A closed breaker must refuse a second closing stroke. This pawl blocks the closing latch for as long as the output lever is closed.

It is carried by a Ø22 tube that turns on the lever's pivot, our datum. Angles are seen from the front, anticlockwise from the right. The lever's Ø6 pin, 24 mm out, moves from 300° (open) to 271° (closed). The latch's Ø6 pin is 51.4 mm out at 147.5°, and moves 4.8 mm straight toward the pivot to release. If it is still in when the lever closes, the pawl must wait beside it.

A spring anchored 54 mm out at 164° turns the pawl clockwise. A flywheel of Ø71 has its axis 52.6 mm away at 23°. Along the pivot there is room from 15 to 23 mm in front of the lever's middle.

A linesman's 200 N on the ring arrives at the latch pin as about 0.9 kN. 1,500 a year.

The latch pin comes straight at the pivot, so a blocking arm that points at it takes the force as pure compression and isn't turned aside. The arm ends in an arc of 47.7 mm radius round the pivot. That leaves 0.7 mm to the resting pin, which is then stopped early in its 4.8 mm. If the pin is already in, it stands inside the arc, and the arm's flank rests against it until the ring is let go.

A short finger lies against the lever's pin. The spring makes the pawl follow as the lever closes, and the pin pushes it back on opening. The spring's post sits 18 mm from the pivot.

The arm is about 12 mm wide at its end and 5 mm thick: 900 / 60 = 15 MPa. Plain S355 cut by laser is ample. The pawl is welded to its tube, with a rim of 16 mm radius round it that passes the flywheel by 1.1 mm, and plated afterwards.

The part in build123d (millimetres):

```python
"""Interlock pawl. Its spring draws it after the closing lever, under the pin of the closing latch, where it bars a second stroke; while a ring is still pulled, it waits beside that pin.
Drawn as it stands with the breaker open, seen from the front, with the pivot at the origin; z = 0 is its rear face, 16 in front of the lever's middle."""

import math
from build123d import *

CUT = Mode.SUBTRACT


def polar(radius, degrees):
    return Vector(radius * math.cos(math.radians(degrees)), radius * math.sin(math.radians(degrees)))


def heading(v):
    return math.degrees(math.atan2(v.Y, v.X))


def swung(v, degrees):
    return Vector(v).rotate(Axis.Z, degrees)


GAP, WIPE = 9, 3
POST_D = 4
TOGGLE_L = 60
TOGGLE_SHUT = 8
TOGGLE_RISE = math.sqrt(TOGGLE_L**2 - TOGGLE_SHUT**2) - GAP - WIPE
TOGGLE_OPEN = math.sqrt(TOGGLE_L**2 - TOGGLE_RISE**2)
TRAVEL = TOGGLE_OPEN - TOGGLE_SHUT
PIVOT = Vector(-233, 123)
BAR_ARM = 57
CLOSED = 2 * math.degrees(math.asin(TRAVEL / 2 / BAR_ARM))  # swing of the output lever
CLOSE_SHAFT = Vector(-264, 170)
BARRED_PIN, CARRIER_PIN, INTERLOCK_PIN_D = polar(23, 237.5), polar(24, 300), 6  # on the closing latch and on the output lever
INTERLOCK_POST = polar(18, 250)
INTERLOCK_T = 5
INTERLOCK_GAP = 0.7
SPACER_D = 22


def belted(*circles):
    """The face inside a belt laid anticlockwise round circles (centre, radius)."""
    circles = [(Vector(centre), radius) for centre, radius in circles]
    normals = [heading(b - a) - math.degrees(math.acos((ra - rb) / (b - a).length)) for (a, ra), (b, rb) in zip(circles, circles[1:] + circles[:1])]
    return joined_up([[c + polar(r, normals[k - 1] + (normals[k] - normals[k - 1]) % 360 * t) for t in (0, 0.5, 1)] for k, (c, r) in enumerate(circles)])


def joined_up(bends):
    """A face from arcs (three points) and corners (one), with straight lines between them."""
    edges = []
    for bend, after in zip(bends, bends[1:] + bends[:1]):
        if len(bend) == 3:
            edges.append(Edge.make_three_point_arc(*bend))
        if (after[0] - bend[-1]).length > 1e-6:
            edges.append(Edge.make_line(bend[-1], after[0]))
    face = Face(Wire(edges))
    return face if face.normal_at().Z > 0 else -face


def holes(d, *places):
    with Locations(*places):
        Circle(d / 2, mode=CUT)


def ease(sketch, radius):
    """Rounds the inside corners of an outline."""
    face = sketch.face()
    edges = face.outer_wire().edges()

    def hollow(corner):
        ways = [(edge % t) * (1 - 2 * t) for edge in edges for t in (0, 1) if (edge @ t - corner).length < 1e-4]
        middle = ways[0] + ways[1]
        return middle.length > 0.02 and not face.is_inside(corner + middle.normalized() * 0.05)

    fillet([vertex for vertex in face.outer_wire().vertices() if hollow(Vector(vertex))], radius)


barred = swung(CLOSE_SHAFT + BARRED_PIN - PIVOT, CLOSED)
heel = heading(CARRIER_PIN) + math.degrees(math.asin((5 + INTERLOCK_PIN_D / 2) / CARRIER_PIN.length))
with BuildPart() as part:
    with BuildSketch() as outline:
        add(belted(((0, 0), 16), (barred, 5)))
        Circle(barred.length - INTERLOCK_PIN_D / 2 - INTERLOCK_GAP, mode=Mode.INTERSECT)
        add(belted(((0, 0), 5), (polar(CARRIER_PIN.length, heel), 5)))
        add(belted(((0, 0), 10), (INTERLOCK_POST, 5)))
        ease(outline, 2)
        holes(SPACER_D + 0.2, (0, 0))
        holes(POST_D, INTERLOCK_POST)
    extrude(amount=INTERLOCK_T)

result = part.part
```
